Under each side of a stair climber, a hinged rail presses a rubber track on to the stairs through a plastic slide plate. This piece carries the slide plate on the rail and keeps the track from wandering off it.

Datum: y 0 at the rail's front hinge pin, z 0 at the slide plate's upper face, x 0 at the track's middle.
- Slide plate: 74 wide, 6 thick, y 4 to 346. M4 screws at y 25, 85, 145, 205 and 321, alternately at x +28.5 and -28.5.
- Track: 75 wide, tooth roots at z -11, outer face of the band at z -19. A stair edge can reach that face.
- Above: a 40 mm wide steel tube from y 33 to 315, and hinge cheeks standing at y 18 to 32 and 328 to 342, all resting on this piece.
- Neighbouring rails leave y -3 to 377 free.
- Load: 2.4 kN on one stair edge.
- 300 a year.

A channel does both jobs: its web backs the plate and its lips guide the track. It is folded from 3 mm S235, 89 mm wide outside, which leaves 83 inside and 4 mm beside each edge of the track.

The lips reach down to z -12.5. That is 1.5 mm past the tooth roots, so they meet the solid band and not only the teeth, and still 6.5 mm above a stair edge.

The web runs from y 7 to 343, past both ends of the tube, so the hinge cheeks can stand on it. The slide plate overhangs it by 3 mm at each end, so the track meets plastic before steel. Five 4.5 mm clearance holes take the M4 screws, and their nuts sit beside the tube. The tube, welded on top, carries the bending.

The part in FreeCAD (millimetres):

```python
"""Front shoe. Here y 0 lies under the track's drive shaft and z 0 on the ground: the brief's datum is at y 135, z 33.5."""

import FreeCAD as App
import Part
from FreeCAD import Vector

SHOE = 3
SHAFT_Z = 84  # also the radius over the tread
TOOTH_R = 5
ROOT_R = 61.5
DRUM_R = ROOT_R - TOOTH_R
SLIDE_Z = SHAFT_Z - DRUM_R
SLIDE_T = 6
SLIDE_SCREW_X = 28.5
SHOE_Z = SLIDE_Z + SLIDE_T
RAIL_Z, LIP_Z, SHOE_W = SHOE_Z + SHOE, 21, 89
FRONT_SHOE = (142, 478)
FRONT_SLIDE = (139, 481)
FRONT_SCREWS = (21, 81, 141, 201, 317)


def zigzag(start, spots):
    return [(SLIDE_SCREW_X * (-1) ** k, start + y) for k, y in enumerate(spots)]


def round_bends(shape, z, length, r):
    """Fillets the full-length edges at height z."""
    edges = [e for e in shape.Edges
             if abs(e.CenterOfMass.z - z) < 1e-4 and abs(e.BoundBox.YLength - length) < 1e-3]
    return shape.makeFillet(r, edges)


def shoe_channel(span, screws):
    start, end = span
    outer, inner = SHOE_W / 2, SHOE_W / 2 - SHOE
    section = [(-outer, LIP_Z), (-outer, RAIL_Z), (outer, RAIL_Z), (outer, LIP_Z),
               (inner, LIP_Z), (inner, SHOE_Z), (-inner, SHOE_Z), (-inner, LIP_Z)]
    points = [Vector(x, start, z) for x, z in section]
    channel = Part.Face(Part.makePolygon(points + points[:1])).extrude(Vector(0, end - start, 0))
    channel = round_bends(channel, RAIL_Z, end - start, 2 * SHOE)
    channel = round_bends(channel, SHOE_Z, end - start, SHOE)
    holes = [Part.makeCylinder(4.5 / 2, SHOE + 2, Vector(x, y, SHOE_Z - 1)) for x, y in screws]
    return channel.cut(holes)


shoe = shoe_channel(FRONT_SHOE, zigzag(FRONT_SLIDE[0], FRONT_SCREWS))

result = shoe
Part.show(result)
```
